Seal the joint between a motor housing and the connector box screwed on top of it, against coolant spray and short immersion (IP67).

- Both faces are flat; the common area is 54 x 25.4 mm. Sizes are from its centre.
- Four metal lands on the box, each 7.4 x 7 mm and centred at ±22 and ±8, rest on the housing and hold the faces 0.8 mm apart. They earth the box, so nothing may lie under them. The M3 screws pass through them into blind holes.
- Both castings have a 28 x 14 mm opening in the middle, corner radius 4 mm. Four insulated leads run through it and must not chafe on the metal edge.
- Oil mist, and warmth from the motor.
- 20,000 a year.

The lands fix the gap at 0.8 mm, so the choice left is how much rubber to put in it. A 1 mm NBR sheet is squeezed by 20%, enough to seal without relying on how hard the screws are tightened. NBR stands the oil.

The outline fills the 54 x 25.4 mm face except at the corners, which are cut away clear of the lands: by 1 mm towards the opening, and by 2 mm towards the tongue of rubber between two lands. The screws then lie outside the sealed loop and need no sealing of their own. Beside the opening at least 3.3 mm of rubber bears on metal.

A clearance of 0.3 mm would be too little. Rubber keeps its volume, so at 0.8 mm thick it is up to 25% wider: the tongue would then be 8.4 mm wide and spread by up to 1 mm a side, and the strip beside the opening would be 4 mm wide and spread by 0.5 mm. The rubber would reach the lands before they are down, and could be caught under them and spoil the earth. With the larger clearances the tongue is 5 mm wide and spreads by about 0.6 mm a side at most, which leaves over 1 mm for errors in cutting and laying the rubber. The 3.3 mm strip beside the opening spreads by about 0.4 mm, which leaves about 0.6 mm.

The gasket's own window is 26 x 12 mm, 1 mm smaller all round than the castings' opening. That lip keeps the leads off the cast edge.

A flat shape with no moulded bead can be cut from strip in one stroke of a steel-rule die.

The model, in FreeCAD:

```python
"""Box gasket."""

import FreeCAD as App
import Part
from FreeCAD import Vector

GASKET_T = 1
REAR_AT = 76
BRAKE_AT = 102
REAR_L = BRAKE_AT - REAR_AT
PAD_W = 54
PAD_SCREWS = (44, 16)
WINDOW, WINDOW_LIP = (28, 14, 4), 1  # the gasket's lip keeps the leads off the window's edge
LAND = (7.4, 7)
LAND_ROOM = (1, 2)  # clear of each land, towards the opening and towards the tongue: the squeezed rubber spreads by 0.4 and 0.6


def corners(w, h, x=0, y=0):
    return [(x + i * w / 2, y + j * h / 2) for i, j in ((1, 1), (-1, 1), (-1, -1), (1, -1))]


def rounded_box(w, h, r, x=0, y=0):
    """A box of the gasket's thickness, centred on x, y, with its upright edges rounded."""
    box = Part.makeBox(w, h, GASKET_T, Vector(x - w / 2, y - h / 2, 0))
    upright = [e for e in box.Edges if abs(e.CenterOfMass.z - GASKET_T / 2) < 1e-6]
    return box.makeFillet(r, upright)


FOOT_L = REAR_L - 0.6

pad = Part.makeBox(PAD_W, FOOT_L, GASKET_T, Vector(-PAD_W / 2, -FOOT_L / 2, 0))
window = rounded_box(WINDOW[0] - 2 * WINDOW_LIP, WINDOW[1] - 2 * WINDOW_LIP, WINDOW[2] - WINDOW_LIP)
room = [  # room for the box's lands
    rounded_box(PAD_W - PAD_SCREWS[0] + LAND[0] + 2 * LAND_ROOM[0], FOOT_L - PAD_SCREWS[1] + LAND[1] + 2 * LAND_ROOM[1], 1.5, x, y)
    for x, y in corners(PAD_W, FOOT_L)
]

result = pad.cut([window] + room).removeSplitter()
Part.show(result)
```
